- Job: carries a porous alumina disc that holds wafers by suction, and joins it to a saw's flat table.
- Datum: table plane and spigot axis.
- Disc: 200 diameter, 5 thick, lower edge chamfered 0.6, flush with the top. Epoxy: 0.15 round it, 0.1 beneath. Collect air within 8 mm of every point of its back.
- Spigot: 40 f7, 3.5 high, 8 mm vacuum bore.
- O-ring on the table: 133.02 x 2.62, 25% squeeze. Vacuum inside it must pull the middle down.
- Four M5 cap screws from above, circle 215, at 45°; heads sunk.
- Four clamp feet at 0°, 90°, 180° and 270°, 7 below the top, 19 wide, reaching in to radius 108.5. Each has two M3 screws, 10 apart, 112 out, entering 4.5.
- Passes a 250 bore with 5 clear all round.
- Load 2.67 kN downward; disc flat within 20 µm from 10 to 40 °C; water and slurry.
- Under 4 kg; 200 a year.

The disc must stay flat while warming and cooling, so the body is ferritic stainless 430, whose growth is nearer alumina's than 304's. At 200 a year it is turned from bar, then milled.

- **Height 15:** 7 for the clamp pockets, 6.5 for blind M3 cores, 1.5 left below.
- **Recess 200.3 x 5.1:** disc plus epoxy. Its 0.4 corner radius clears the disc's chamfer.
- **Air:** five rings 4 wide at 16 pitch leave 12 mm lands, so the disc's back is at most 6 from a groove or the 30 well in the middle. Four radial grooves lead to the 8 port.
- **Back:** 0.5 deep grooves spread vacuum inside the seal, fed by a notch past the spigot.
- **Seal groove:** 135 inside, 3.6 wide, 1.965 deep; its inner wall grips the ring.
- **Register:** 40 H8, 4 deep, with a 15° lead. Only 1 mm of straight land engages, so it does not jam.
- **Outside 234:** 8 clear in the bore, and 4.5 of metal outside the 10 mm counterbores.

The model, in FreeCAD:

```python
"""Base."""

from math import radians, tan
import FreeCAD as App
import Part
from FreeCAD import Vector

DISC_D = 200
DISC_T = 5
BOND = 0.15                 # epoxy line that closes the disc's edge
FILM = 0.1                  # epoxy on the lands and the ledge, set by glass beads in it
OUTER_D = 234               # passes through the 250 bore of a film frame 200
HEIGHT = 15
EDGE_BREAK = 0.2
RECESS_D = DISC_D + 2 * BOND
RECESS_DEPTH = DISC_T + FILM
ROOT_R = 0.4                # turned inside corners
BACK_CHAMFER = 0.8
LAND_Z = HEIGHT - RECESS_DEPTH
REGISTER_D = 40             # H8
REGISTER_DEPTH = 4
LEAD_H = 2.5
LEAD_ANGLE = 15
LEAD_SLOPE = tan(radians(LEAD_ANGLE))
PORT_D = 8
WELL_D = 30
GROOVE_W = 4
GROOVE_DEPTH = 2
RINGS = 5
RING_FIRST_R = 28
RING_PITCH = 16
SPOKES = 4                  # radial grooves that join the rings to the middle
RING_RADII = [RING_FIRST_R + i * RING_PITCH for i in range(RINGS)]
BACK_RINGS = 3
BACK_GROOVE_DEPTH = 0.5
NOTCH_D = 3
BACK_RADII = RING_RADII[:BACK_RINGS]
SEAL_CORD = 2.62
SQUEEZE = 0.25              # to the back as its stop; 21 to 28% at the limits of cord and groove
GLAND_ID = 135
GLAND_W = 3.6
GLAND_OD = GLAND_ID + 2 * GLAND_W
SEAL_PROUD = SQUEEZE * SEAL_CORD
GLAND_DEPTH = SEAL_CORD - SEAL_PROUD
BOLTS = 4
BOLT_PCD = 215
BOLT_START = 45
BOLT_HOLE_D = 5.8           # ISO 273 coarse
CBORE_D = 10
CBORE_DEPTH = 6.5
HOLE_CHAMFER = 0.4
CBORE_Z = HEIGHT - CBORE_DEPTH
POCKETS = 4
POCKET_W = 20
POCKET_REACH = 9.5
POCKET_DEPTH = 7
POCKET_R = 1.6
TAP_D = 3
TAP_PITCH = 0.5
TAP_DEPTH = 5
TAP_X = 112
TAP_SPACING = 10
TAP_CSK_D = 4.4
CORE_D = TAP_D - TAP_PITCH
CORE_DEPTH = TAP_DEPTH + 3 * TAP_PITCH
POCKET_Z = HEIGHT - POCKET_DEPTH
AXIS = Vector(0, 0, 1)
BOLT_PLACES = [App.Rotation(AXIS, BOLT_START + i * 360 / BOLTS).multVec(Vector(BOLT_PCD / 2, 0, 0))
               for i in range(BOLTS)]
TAP_PLACES = [App.Rotation(AXIS, i * 360 / POCKETS).multVec(Vector(TAP_X, y, 0))
              for i in range(POCKETS) for y in (-TAP_SPACING / 2, TAP_SPACING / 2)]


def circles(shape, d, z):
    return [e for e in shape.Edges if isinstance(e.Curve, Part.Circle)
            and abs(2 * e.Curve.Radius - d) < 0.01 and abs(e.Curve.Center.z - z) < 0.01]


def ring(outer_r, inner_r, z, depth):
    corner = Vector(0, 0, z)
    return Part.makeCylinder(outer_r, depth, corner).cut(Part.makeCylinder(inner_r, depth, corner))


def grooves(radii, z, depth):
    rings = [ring(radius + GROOVE_W / 2, radius - GROOVE_W / 2, z, depth) for radius in radii]
    spoke = Part.makeBox(radii[-1], GROOVE_W, depth, Vector(0, -GROOVE_W / 2, z))
    spokes = [spoke.rotated(Vector(0, 0, 0), AXIS, i * 360 / SPOKES) for i in range(SPOKES)]
    return rings[0].multiFuse(rings[1:] + spokes).removeSplitter()


def counterbore(place, z, d, depth, cbore_d, cbore_depth):
    hole = Part.makeCylinder(d / 2, depth, place + Vector(0, 0, z - depth))
    return hole.fuse(Part.makeCylinder(cbore_d / 2, cbore_depth, place + Vector(0, 0, z - cbore_depth)))


# Turned body: register with its lead, back, rim and the disc's recess
profile = [(0, REGISTER_DEPTH), (REGISTER_D / 2, REGISTER_DEPTH), (REGISTER_D / 2, LEAD_H),
           (REGISTER_D / 2 + LEAD_H * LEAD_SLOPE, 0), (OUTER_D / 2, 0), (OUTER_D / 2, HEIGHT),
           (RECESS_D / 2, HEIGHT), (RECESS_D / 2, LAND_Z), (0, LAND_Z), (0, REGISTER_DEPTH)]
face = Part.Face(Part.makePolygon([Vector(x, 0, z) for x, z in profile]))
base = face.revolve(Vector(0, 0, 0), AXIS, 360)
base = base.makeFillet(ROOT_R, circles(base, RECESS_D, LAND_Z) + circles(base, REGISTER_D, REGISTER_DEPTH))
base = base.makeChamfer(BACK_CHAMFER, circles(base, OUTER_D, 0))

# Ring grooves, radial grooves, well and port
well = Part.makeCylinder(WELL_D / 2, GROOVE_DEPTH, Vector(0, 0, LAND_Z - GROOVE_DEPTH))
net = grooves(RING_RADII, LAND_Z - GROOVE_DEPTH, GROOVE_DEPTH).fuse(well).removeSplitter()
base = base.cut(net)
base = base.cut(Part.makeCylinder(PORT_D / 2, HEIGHT)).removeSplitter()

# Grooves in the back, and the notch that leads their air past the spigot
base = base.cut(grooves(BACK_RADII, 0, BACK_GROOVE_DEPTH))
notch = Part.makeCylinder(NOTCH_D / 2, REGISTER_DEPTH, Vector(REGISTER_D / 2, 0, 0))
base = base.cut(notch).removeSplitter()

# Seal groove with broken lips
base = base.cut(ring(GLAND_OD / 2, GLAND_ID / 2, 0, GLAND_DEPTH))
base = base.makeChamfer(EDGE_BREAK, circles(base, GLAND_ID, 0) + circles(base, GLAND_OD, 0))

# Clamp pockets; the tape is drawn over the broken top edge
pocket = Part.makeBox(2 * POCKET_REACH, POCKET_W, POCKET_DEPTH,
                      Vector(OUTER_D / 2 - POCKET_REACH, -POCKET_W / 2, POCKET_Z))
pocket = pocket.makeFillet(POCKET_R, [e for e in pocket.Edges if e.BoundBox.ZLength > POCKET_DEPTH / 2])
base = base.cut([pocket.rotated(Vector(0, 0, 0), AXIS, i * 360 / POCKETS) for i in range(POCKETS)])
base = base.removeSplitter()
top = max(base.Faces, key=lambda f: f.CenterOfMass.z)
base = base.makeChamfer(EDGE_BREAK, top.OuterWire.Edges)

# The tapped holes are blind, so that no slurry runs onto the back
base = base.cut([counterbore(p, POCKET_Z, CORE_D, CORE_DEPTH, TAP_D, TAP_DEPTH) for p in TAP_PLACES])
base = base.makeChamfer((TAP_CSK_D - TAP_D) / 2, circles(base, TAP_D, POCKET_Z))

# Mounting holes
base = base.cut([counterbore(p, HEIGHT, BOLT_HOLE_D, HEIGHT, CBORE_D, CBORE_DEPTH) for p in BOLT_PLACES])
base = base.makeChamfer(EDGE_BREAK, circles(base, CBORE_D, HEIGHT))
base = base.makeChamfer(HOLE_CHAMFER, circles(base, BOLT_HOLE_D, CBORE_Z))

# Chamfers keep burrs off the back and out of the port
base = base.makeChamfer(HOLE_CHAMFER, circles(base, BOLT_HOLE_D, 0) + circles(base, PORT_D, REGISTER_DEPTH))

result = base
Part.show(result)
```
